The inner end of a clock mainspring has to be held on its winding arbor by a small part, 500 of them a year. The arbor is 9 mm in diameter and has a 2.0 mm reamed hole straight across it. The spring is a strip 9 mm wide and 0.5 mm thick, with a 3 mm round eye that is sprung over this part and must not slip off. With the spring run down, the next turn of the strip leaves a gap of 0.8 mm above the first; wound up, it closes on it. Fingers on the key can put 1.2 N m on the arbor with the spring fully wound, and all of it passes through this part. It works indoors, lightly oiled.

At the middle of the strip, 4.77 mm from the axis, 1.2 N m becomes a pull of 252 N. A headed pin turned from free-cutting steel takes it. The shank is 2.005 mm, within 0.003 mm either way, for a light press in a hole reamed to 2.00 mm. A shank of 2.03 mm would be too tight for a plain steel pin in a steel arbor: 0.03 / 2.0 is 1.5%, where steel yields at about 0.2%, so the pin would be likely to shave or jam before it is home. At 2.005 mm it is 0.25%, shared between pin and arbor. Shear is 252 / 3.16 = 80 MPa, and bending at the arbor's surface about 86 MPa.

The shank is 5.6 mm long: 5 mm grips the arbor and 0.6 mm stands out as a neck for the 0.5 mm strip. The head is 2.8 mm across, so it passes the 3 mm eye. Once the strip pulls against the neck, the head overlaps it by 0.40 mm. At 0.45 mm high, the head fits in the gap below the next turn of the run-down spring, and makes only a low step under the wound one. A 0.3 mm chamfer leads the shank into its hole.

CAD program (build123d, mm):

```python
"""Spring hook."""

from build123d import *

LEAD_IN = 0.3
PRESS = 0.005  # a light press in the reamed hole; hold the shank within 0.003 either way
HOOK_D, HOOK_IN, HOOK_NECK, HOOK_HEAD, HOOK_HEAD_H = 2, 5, 0.6, 2.8, 0.45


def turned(*steps):
    """Half section of a stepped shaft along z; a step is (diameter, from, to, chamfer at from, chamfer at to)."""
    points = [(0, steps[0][1])]
    for d, low, high, *chamfers in steps:
        a, b = chamfers or (0, 0)
        points += [(d / 2 - a, low)] + [(d / 2, low + a)] * bool(a) + [(d / 2, high - b)] * bool(b) + [(d / 2 - b, high)]
    with BuildSketch(Plane.XZ) as section:
        Polygon(*points, (0, steps[-1][2]), align=None)
    return section.sketch


HOOK_STEPS = [(HOOK_D + PRESS, -HOOK_IN - HOOK_NECK, 0, LEAD_IN, 0), (HOOK_HEAD, 0, HOOK_HEAD_H, 0, 0.15)]

with BuildPart() as hook:
    revolve(turned(*HOOK_STEPS), Axis.Z)

result = hook.part
```
